One side of a toy's gear case and wheel fork. The gears are laid in it before the other side closes.

Datum: wheel's axle and middle plane; x along the axle, y fore and aft, z up (mm).
- Fixed 1.5 pins end at x 6.5, at (y, z) = (0, 0), (5.5, 14.6) and (6.98, 22.87). A turning 1.5 shaft ends there too, at (0, 22.4).
- Right ends of the turning parts, in that order: x 3.2, −3.5, −4.0 and 2.76. They need 0.1 end play.
- Wheel: radius 14.5. A disc of radius 5.8 turns on the last shaft.
- Frame: fits against x = 4, meets the top edge at z 27.6, allows y ±17.1 above z 23.4. Its 5.6 tubes lie at y ±16, z 15.7.
- Keys through the tubes: shank 2.4, bit 3.8 × 1.2, head underside at x 5.6. Lugs under the head, in line with the bit: 3.4 × 1.2 across, 0.8 high. A quarter turn locks.
- A landing puts 52 N on the wheel pin's seat.
- Indoors; 300,000 a year.

The cheek is a 1.6 mm ABS wall, wide at the top where it meets the frame and tapering to a 3.3 mm radius at the axle. A 4.2 mm boss runs through it at each shaft. That makes the seats deeper than the wall: 3.2 mm at the wheel's pin, which carries the landing.

The three fixed pins get bores of 1.475 mm, a light press. The turning shaft gets 1.58 mm and a deeper floor, so its end stays free.

Two gears end far from the wall and would wander along their pins. Sleeves reach out to hold them. A full sleeve of 2.1 mm radius would hit the wheel, which passes 1.1 mm from one pin's axis, or the disc, 1.2 mm from the other's. I leave only the half that faces away.

The outer face has shallow recesses in which the keys turn from stop to stop. Everything draws along the axle, so the mould needs no slides.

The part in CadQuery (millimetres):

```python
"""Right cheek. The gears are laid in it. Origin on the axle, in the wheel's middle plane; x fore and aft, y up, z along the axle."""

import math
import cadquery as cq

DRAFT = 0.6  # degrees, on the deeper walls along a mould's pull
SLOPE = math.tan(math.radians(DRAFT))
HUB_PRESS = 0.025  # interference of the fixed pins in their ABS seats
CRUSH, CRUSH_D = 0.1, 1  # how far the rib in a key's recess stands into the lugs' way, and its width
LEAD = 0.3  # lead-in chamfers
Z_AXLE = 14.5
Z_LOWER = 43.7  # top of the lower deck
SHORT_KEY = (2.4, 3.8, 13.2, 5.4, 4.6)
KEY_BIT_T = 1.2
KEY_PLAY = 0.2
KEY_RECESS = 0.9
KEY_LUG_SHORT, KEY_LUG_R = 0.2, 0.3  # how much less than the bit the lugs under a key's head reach, and their corners
LOWER_T = 1.6
FORK_X = (-6, 4)  # inner faces of the cheeks
CHEEK_T = 1.6
TUBE_Y, TUBE_Z, TUBE_D = 16, 15.7, 5.6
CHEEK_Y = TUBE_Y + 1  # half the width of its top edge
TIP_R = 3.3
TIP_BOSS_D = 4.2
SHAFT_D, SHAFT_L, SHAFT_X = 1.5, 15.5, -9
SHAFT_PLAY = 0.08
END_PLAY = 0.1
SECOND_SEAT_X = 2  # where the second gear's shaft leaves its seat in the right cheek
WHEEL_W = 6
WHEEL_GEAR_X = -4.8
WHEEL_HUB_OUT = 0.2
MODULE = 0.4
MOTOR_PINION = 10
PINION = 9
SECOND = 26
THIRD = 33
LAST_PINION, WHEEL_TEETH = 10, 68
SHIFT = 0.35  # on the pinions, and taken off the gears
CROWN_Z, THIRD_Y = 22.4, 5.5
CROWN_T = 0.9
GEAR_GAP = 0.5  # between gears that pass each other
SECOND_X, THIRD_X = (-5.3, -4), (-7.1, -5.8)  # faces of the two spur gears
CROWN_HUB_L = 1.5
PINION_L = 3.5
CLUTCH_L = 3.3
COLLAR_T = 0.6


def centre_distance(pinion, gear):
    return MODULE * (pinion + gear) / 2


def meeting(a, ra, b, rb):
    """The point ra from a and rb from b, to the left of the line from a to b."""
    d = math.dist(a, b)
    turn = math.atan2(b[1] - a[1], b[0] - a[0]) + math.acos((ra**2 + d**2 - rb**2) / (2 * ra * d))
    return a[0] + ra * math.cos(turn), a[1] + ra * math.sin(turn)


AT_WHEEL = (0, 0)
AT_CROWN = (0, CROWN_Z)
AT_THIRD = (THIRD_Y, math.sqrt(centre_distance(LAST_PINION, WHEEL_TEETH) ** 2 - THIRD_Y**2))
AT_SECOND = meeting(AT_CROWN, centre_distance(PINION, SECOND), AT_THIRD, centre_distance(PINION, THIRD))
SHAFTS = (AT_WHEEL, AT_THIRD, AT_SECOND, AT_CROWN)
CROWN_ROOT = -MODULE * (MOTOR_PINION / 2 + SHIFT + 1.25)
CHEEK_TOP = Z_LOWER - LOWER_T - Z_AXLE
CROWN_BACK, CROWN_HUB = CROWN_ROOT - CROWN_T, CROWN_ROOT + CROWN_HUB_L
WHEEL_ENDS = (WHEEL_GEAR_X - WHEEL_HUB_OUT, WHEEL_W / 2 + WHEEL_HUB_OUT)
THIRD_ENDS = (THIRD_X[0], -WHEEL_W / 2 - GEAR_GAP)
SECOND_ENDS = (THIRD_X[0] - 0.3, SECOND_X[1])
CLUTCH_ENDS = (CROWN_BACK - PINION_L, CROWN_HUB + CLUTCH_L + COLLAR_T)


def post(d, z0, z1):
    """A round post or core pin, d across at z0, that narrows by the draft toward z1."""
    length = abs(z1 - z0)
    return cq.Workplane(obj=cq.Solid.makeCone(d / 2, d / 2 - length * SLOPE, length, cq.Vector(0, 0, z0), cq.Vector(0, 0, z1 - z0)))


def block(x, width, z0, z1):
    """A drafted block over the span x, centred on y = 0, full size at z0."""
    plane = cq.Plane(origin=(0, 0, z0), xDir=(1, 0, 0), normal=(0, 0, z1 - z0))
    return cq.Workplane(plane).center(sum(x) / 2, 0).rect(x[1] - x[0], width).extrude(abs(z1 - z0), taper=DRAFT)


def keyhole(key, z0, z1):
    """The core pin for a key: a bore with a way for the bit along y, narrowest at z1."""
    extra = KEY_PLAY + 2 * abs(z1 - z0) * SLOPE
    way_x = (KEY_BIT_T + extra) / 2
    return post(key[0] + extra, z0, z1).union(block((-way_x, way_x), key[1] + extra, z0, z1))


def key_recess(key, top):
    """The mouth of a keyhole at z = top. The key's lugs stop along y, where its bit is free, and along x, behind a rib."""
    arm, corner = (KEY_BIT_T + KEY_PLAY) / 2, (key[1] / 2 - KEY_LUG_SHORT - KEY_LUG_R, KEY_BIT_T / 2 - KEY_LUG_R)
    reach = math.hypot(*corner) + KEY_LUG_R
    rib_at = meeting((0, 0), reach - CRUSH + CRUSH_D / 2, corner, KEY_LUG_R + CRUSH_D / 2)
    middle = key[1] / 2 - arm
    outline = (
        cq.Sketch()
        .push([(middle, middle), (-middle, -middle)])
        .rect(key[1], key[1])
        .reset()
        .circle(reach + KEY_PLAY / 2, mode="i")
        .rect(2 * arm, key[1] + KEY_PLAY)
        .circle((key[0] + KEY_PLAY) / 2 + 0.05)
        .push([rib_at, (-rib_at[0], -rib_at[1])])
        .circle(CRUSH_D / 2, mode="s")
        .reset()
        .clean()
    )
    return cq.Workplane(origin=(0, 0, top)).placeSketch(outline).extrude(-KEY_RECESS)


def peg(d, z0, z1, lead=LEAD):
    """A straight peg from z0 with a lead-in on its end at z1."""
    return cq.Workplane(origin=(0, 0, z0)).circle(d / 2).extrude(z1 - z0).faces(">Z").edges().chamfer(lead)


def cheek_plate(z, thickness):
    shoulder = (TUBE_Y, TUBE_Z - TUBE_D / 2 + 0.3)
    turn = math.atan2(shoulder[1], shoulder[0]) - math.acos(TIP_R / math.hypot(*shoulder))
    half = [(TIP_R * math.cos(turn), TIP_R * math.sin(turn)), shoulder, (CHEEK_Y, TUBE_Z), (CHEEK_Y, CHEEK_TOP - 2 * LEAD), (CHEEK_Y - 2 * LEAD, CHEEK_TOP)]
    plate = (
        cq.Workplane(origin=(0, 0, z))
        .polyline(half + [(-y, z) for y, z in half[::-1]])
        .threePointArc((0, -TIP_R), half[0])
        .close()
        .extrude(thickness)
    )
    ears = cq.Workplane(origin=(0, 0, z)).pushPoints([(-TUBE_Y, TUBE_Z), (TUBE_Y, TUBE_Z)]).circle(TUBE_D / 2).extrude(thickness)
    return plate.union(ears)


def shaft_seat(at, face, end, lead):
    """A blind seat from face up to a shaft's end: tight for the three that stand still, a bearing for the clutch shaft"""
    d, floor = (SHAFT_D + SHAFT_PLAY, end + 2 * END_PLAY) if at == AT_CROWN else (SHAFT_D - HUB_PRESS, end)
    mouth = cq.Solid.makeCone(SHAFT_D / 2 + lead, SHAFT_D / 2 - LEAD, lead + LEAD, cq.Vector(0, 0, face), cq.Vector(0, 0, 1))
    seat = cq.Workplane(origin=(0, 0, face)).circle(d / 2).extrude(floor - face).union(cq.Workplane(obj=mouth))
    return seat.translate((*at, 0))


def half_sleeve(at, away_from, z0, z1):
    """It runs along a shaft, on the side away from a neighbouring gear, and keeps the shaft's own gear in place"""
    turn = math.degrees(math.atan2(at[1] - away_from[1], at[0] - away_from[0]))
    sleeve = (
        post(TIP_BOSS_D - (FORK_X[1] - z0) * 2 * SLOPE, z0, z1)
        .cut(post(SHAFT_D + 0.5, z1, z0))
        .cut(block((-TIP_BOSS_D, 0.1), 2 * TIP_BOSS_D, z1, z0))
    )
    return sleeve.rotate((0, 0, 0), (0, 0, 1), turn).translate((*at, 0))


inner, outer, end = FORK_X[1], FORK_X[1] + CHEEK_T, SHAFT_X + SHAFT_L
beside_wheel = WHEEL_ENDS[1] + END_PLAY
cheek = cheek_plate(inner, CHEEK_T)

# A boss through the wall for each shaft
for at, face in zip(SHAFTS, (beside_wheel, beside_wheel, SECOND_SEAT_X, CLUTCH_ENDS[1] + END_PLAY)):
    cheek = (
        cheek.union(peg(TIP_BOSS_D, outer, end + 1.15).translate((*at, 0)))
        .union(post(TIP_BOSS_D, inner, face).translate((*at, 0)))
        .cut(shaft_seat(at, face, end, LEAD / 2))
    )

cheek = cheek.union(half_sleeve(AT_THIRD, AT_WHEEL, beside_wheel, THIRD_ENDS[1] + END_PLAY))
cheek = cheek.union(half_sleeve(AT_SECOND, AT_CROWN, SECOND_SEAT_X, SECOND_ENDS[1] + END_PLAY))

for y in (-TUBE_Y, TUBE_Y):
    cheek = cheek.cut(keyhole(SHORT_KEY, outer - KEY_RECESS, inner).translate((y, TUBE_Z, 0)))
    cheek = cheek.cut(key_recess(SHORT_KEY, outer).translate((y, TUBE_Z, 0)))

result = cheek
```
